Under a floor robot, a removable piece holds the right wheel arm's pivot, as seen from below, in the chassis. From the robot's centre at floor level, x to the left in that view and y ahead, its recess has corners at (-74, 75.5), (-140, 75.5), (-136, 47), (-98, 47), (-98, 35.5), (-79.5, 35.5) and (-75, 52), cut off at radius 145. The recess roof is at z 17, where two chassis bosses end at (-86, 71.6) and (-83, 39.4). From x -78 outward the roof is open for the arm between y 43.2 and 68.8, and beyond x -91 between y 41.1 and 70.9. The pivot is a sleeve 28.4 mm across, lying along x from -92.5 to -117.5 at y 56, z 34; it swings 30° and presses down with 8 N at most. A screw head on the arm, 4.2 mm across and at x -115.7 to -117.5, swings with it from y 43, z 23.5 down to y 50, z 18.4. The underside lies at z 11, with a bevel of 10 in 17 from radius 141, a nose ramp of 1 in 4 beyond 197 mm from (0, -90), and a dish of 33 mm radius round (-88, 95) that rises 1 in 5. One per robot makes 60,000 a year.

The plate has to vanish into the underside, so it is a 2 mm skin with the same bevel, ramp and dish, 0.3 mm inside the recess all round. ABS, injection moulded, suits the light load.

Two upright ribs, 2 mm thick, at x -95 and -116 have round seats that hold the sleeve from below up to z 24. Their diameters differ slightly, 28.2 and 28.6 mm, to follow the draft of a moulded sleeve. The outer seat begins only at y 53, to clear the arm's screw head by 0.9 mm.

That outer seat stands well away from both fixing points. Three ribs, 1.6 mm thick, therefore run along x beneath the sleeve, and a fourth joins the two screws. They rise to z 17, and the inner ends of the first three, from x -76 to -78, bear on the chassis. Two 2.9 mm screws go up into the bosses, with their heads sunk so that nothing catches on carpet.

CAD program (CadQuery, mm):

```python
"""Wheel cover R."""

import math
import cadquery as cq

WALL, THIN, DRAFT = 2, 1.5, 0.6  # moulded walls; degrees of draft
PLAY = 0.3
CLEAR = 3.1
SINK = 6
REAR_R = 158
FRONT_R = 147
BELLY = 11
SEAM = 27.5
CHAMFER_R, CHAMFER_RISE = 141, 10
RAMP_Y, RAMP_R, RAMP_SLOPE = -90, 197, 0.25
DISH_R, DISH_SLOPE = 33, 0.2  # round each side brush
AXLE_Y = 6
AXLE_Z = 34
ARM = 50
PIVOT_Y = AXLE_Y + ARM
ARM_X = 117.5
SLEEVE_D = 28.4
SADDLES = (95, 116)
WELL_FRONT = 47
WHEEL_COVER = [(74, 75.5), (140, 75.5), (136, WELL_FRONT), (98, WELL_FRONT), (98, 35.5), (79.5, 35.5), (75, 52)]
WHEEL_COVER_SCREWS, WHEEL_COVER_ROOF = [(86, 71.6), (83, 39.4)], 17
BRUSH_AT = (88, 95)


def turned(profile, x=0, y=0):
    """A profile, drawn as (r, z), revolved about the upright through x, y."""
    return cq.Workplane("XZ").polyline(profile).close().revolve(360, (0, 0, 0), (0, 1, 0)).translate((x, y, 0))


def above(t):
    """All that lies above the underside, raised by t: chamfer, nose ramp and brush dish."""
    z, slope = BELLY + t, CHAMFER_RISE / (REAR_R - CHAMFER_R)
    room = turned([(0, z), (CHAMFER_R, z), (CHAMFER_R + 25, z + 25 * slope), (CHAMFER_R + 25, 80), (0, 80)])
    ramp = turned([(RAMP_R - 10, z - 10 * RAMP_SLOPE), (RAMP_R + 70, z - 10 * RAMP_SLOPE), (RAMP_R + 70, z + 70 * RAMP_SLOPE)], 0, RAMP_Y)
    dish = turned([(0, z - 1), (DISH_R + 1 / DISH_SLOPE, z - 1), (8, z + (DISH_R - 8) * DISH_SLOPE), (0, z + (DISH_R - 8) * DISH_SLOPE)], *BRUSH_AT)
    return room.cut(ramp).cut(dish)


def inside_rim(inset, r=1):
    """The cover's outline, kept inside the rim and drawn in by inset, as a block up to the seam."""
    wire = cq.Wire.makePolygon(WHEEL_COVER, close=True)
    wire = wire.fillet2D(r, wire.Vertices())
    rim = cq.Workplane("XY").circle(FRONT_R - WALL - inset).extrude(SEAM)
    return cq.Workplane("XY").add(wire).toPending().offset2D(-inset).extrude(SEAM).intersect(rim)


def discs(d, z0, z1, draft=0):
    """Round posts at the screws, narrowing upward."""
    posts = cq.Workplane("XY", origin=(0, 0, z0)).pushPoints(WHEEL_COVER_SCREWS).circle(d / 2)
    return posts.extrude(z1 - z0, taper=draft) if draft else posts.extrude(z1 - z0)


def saddle(x, y0, y1, root, tip, wide=2):
    """A rib with a round seat for an arm's sleeve; a wider one grows inward."""
    seat = SLEEVE_D + 0.25 - 2 * (ARM_X - x - 1) * math.tan(math.radians(DRAFT))
    sleeve = cq.Workplane("YZ").center(PIVOT_Y, AXLE_Z).circle(seat / 2).extrude(160)
    return (
        cq.Workplane("XY", origin=(x + 1 - wide / 2, (y0 + y1) / 2, root))
        .rect(wide, y1 - y0)
        .extrude(tip - root, taper=DRAFT)
        .cut(sleeve)
    )


room = above(1)

# a flush piece of the underside with sunk screws
bosses = discs(SINK + 2.4, BELLY - 1, WHEEL_COVER_ROOF, DRAFT).intersect(room).intersect(inside_rim(PLAY + 0.2))
plate = (
    inside_rim(PLAY)
    .intersect(above(0))
    .cut(above(WALL))
    .union(bosses)
    .cut(discs(SINK + 0.1, BELLY - 1, WHEEL_COVER_ROOF - THIN, 0.8))
    .cut(discs(CLEAR, BELLY, WHEEL_COVER_ROOF))
)

for x, y in zip(SADDLES, (PIVOT_Y - 11, PIVOT_Y - 3)):
    plate = plate.union(saddle(x, y, PIVOT_Y + 11, BELLY, AXLE_Z - 10).intersect(room))

# carry the outer saddle; their heels bear on the chassis
ribs = (
    cq.Workplane("XY", origin=(0, 0, BELLY))
    .pushPoints([((76 + SADDLES[1]) / 2, PIVOT_Y + y) for y in (-2, 3.5, 9)])
    .rect(SADDLES[1] - 76, 1.6)
    .extrude(WHEEL_COVER_ROOF - BELLY, taper=DRAFT)
)
(ax, ay), (bx, by) = WHEEL_COVER_SCREWS
tie = (
    cq.Workplane(cq.Plane(origin=((ax + bx) / 2, (ay + by) / 2, BELLY), xDir=(bx - ax, by - ay, 0), normal=(0, 0, 1)))
    .rect(math.hypot(bx - ax, by - ay), 1.8)
    .extrude(WHEEL_COVER_ROOF - BELLY, taper=DRAFT)
    .cut(discs(SINK + 1.4, BELLY - 1, WHEEL_COVER_ROOF + 1))
)
plate = plate.union(ribs.union(tie).intersect(room))

result = plate.mirror("YZ")
```
